Behind the wrist of a small robot hand, a block must locate the wrist on its foot and pass the screws that hold the hand to a bench plate when it carries a load or hoses. Taking the foot's top at the middle of the wrist's back face as datum, the wrist has an opening 38 wide, 10.7 high and 9.5 deep, its mouth chamfered 1 mm; the foot has 2.6 mm pegs, 2 high, 5.5 forward at ±14, and M2 nuts 2.85 behind at ±29.5. The bench screws are M2.5 with 5 mm heads, 2.85 behind at ±22, driven from above. The foot extends 7.5 mm behind the wrist and 33 to each side; hot water at 70 °C may splash it, and five are needed a year.

A tenon does the locating. It is 37.6 mm wide and 10.5 mm high and reaches 9.3 mm into the wrist, with 0.2 mm of play, which sets the wrist's place before its screws are tightened. The 1 mm fillets where it meets the block clear the chamfered mouth.

Behind the wrist the block is 5.3 mm deep, which leaves 1.2 mm of wall on each side of the 2.9 mm bench holes. A 5 mm screw head there clears the wrist by 0.35 mm. At the ends the block drops to ears 1.5 mm thick, so short M2 screws reach the foot's nuts.

Underneath, one peg enters a round hole and the other a slot, so the pegs' spacing need not be exact. The block is printed on its underside, with the holes upright, in a black resin that bears 80 °C, since common resins soften below the 70 °C of the water.

The model, in CadQuery:

```python
"""Heel block. Stands on the foot behind the wrist. Its tenon sets the wrist, and its two 2.9 mm holes take the screws of a bench or an arm.

x points forward and z up; the foot's top at the middle of the wrist's back face lies at (-12.5, 0, 4).
"""

import cadquery as cq

FIT = 0.2  # play on each side between printed pieces
LEAD = 0.4  # lead-in chamfers
PALM_T = 12.5
COVER_T = 2
SEAM = 1
BACK_WALL = 1.5
PARTING = -COVER_T - SEAM
BACK = -PALM_T
FLOOR = BACK + BACK_WALL
MIDDLE = (PARTING + FLOOR) / 2  # the foot's pegs stand in this plane
THROAT_W = 38
CLEAR_D = 2.4
BOSS_D = 7
FOOT_T = 4
PEG_Y = 14
PEG_HOLE = 3
PEG_HOLE_DEEP = 2.5
PEG_SLOT = 1
PEGS = [(MIDDLE, -PEG_Y), (MIDDLE, PEG_Y)]
BLOCK_W, BLOCK_H, BLOCK_BACK = 50, 10.5, -18
BLOCK_D = BACK - FIT - BLOCK_BACK
EAR_X, EAR_Y, EAR_T = BLOCK_BACK + BLOCK_D / 2, 29.5, 1.5
EARS = [(EAR_X, -EAR_Y), (EAR_X, EAR_Y)]
FIXING_D, FIXING_Y = 2.9, 22  # ISO 273 clearance for two M2.5 screws, through block and foot into a bench or an arm's flange
FIXINGS = [(EAR_X, -FIXING_Y), (EAR_X, FIXING_Y)]
TENON_W, TENON_FRONT = THROAT_W - 2 * FIT, PARTING - FIT
TENON_R = 1
BLOCK_TOP = FOOT_T + BLOCK_H

tenon = cq.Workplane("XY", origin=(EAR_X, 0, FOOT_T)).box(
    TENON_FRONT - EAR_X, TENON_W, BLOCK_H, centered=(False, True, False)
)
ear_cuts = (
    cq.Workplane("XY", origin=(0, 0, FOOT_T + EAR_T))
    .pushPoints(EARS)
    .box(BOSS_D, 2 * EAR_Y - BLOCK_W, BLOCK_H, centered=(True, True, False))
)
peg_holes = (
    cq.Workplane("XY", origin=(0, 0, FOOT_T))
    .pushPoints(PEGS[:1])
    .circle(PEG_HOLE / 2)
    .pushPoints(PEGS[1:])
    .slot2D(PEG_SLOT + PEG_HOLE, PEG_HOLE, 90)
    .extrude(PEG_HOLE_DEEP)
)

block = (
    cq.Workplane("XY", origin=(EAR_X, 0, FOOT_T))
    .slot2D(2 * EAR_Y + BLOCK_D, BLOCK_D, 90)
    .extrude(BLOCK_H)
    .union(tenon)
    .edges("|Z")
    .filter(lambda e: abs(e.Center().y) < THROAT_W / 2)
    .fillet(TENON_R)
    .cut(ear_cuts)
    .faces(">Z")
    .edges()
    .chamfer(LEAD)
    .faces(">Z")
    .workplane(origin=(0, 0, BLOCK_TOP))
    .pushPoints(EARS)
    .hole(CLEAR_D)
    .pushPoints(FIXINGS)
    .hole(FIXING_D)
    .cut(peg_holes)
)

result = block
```
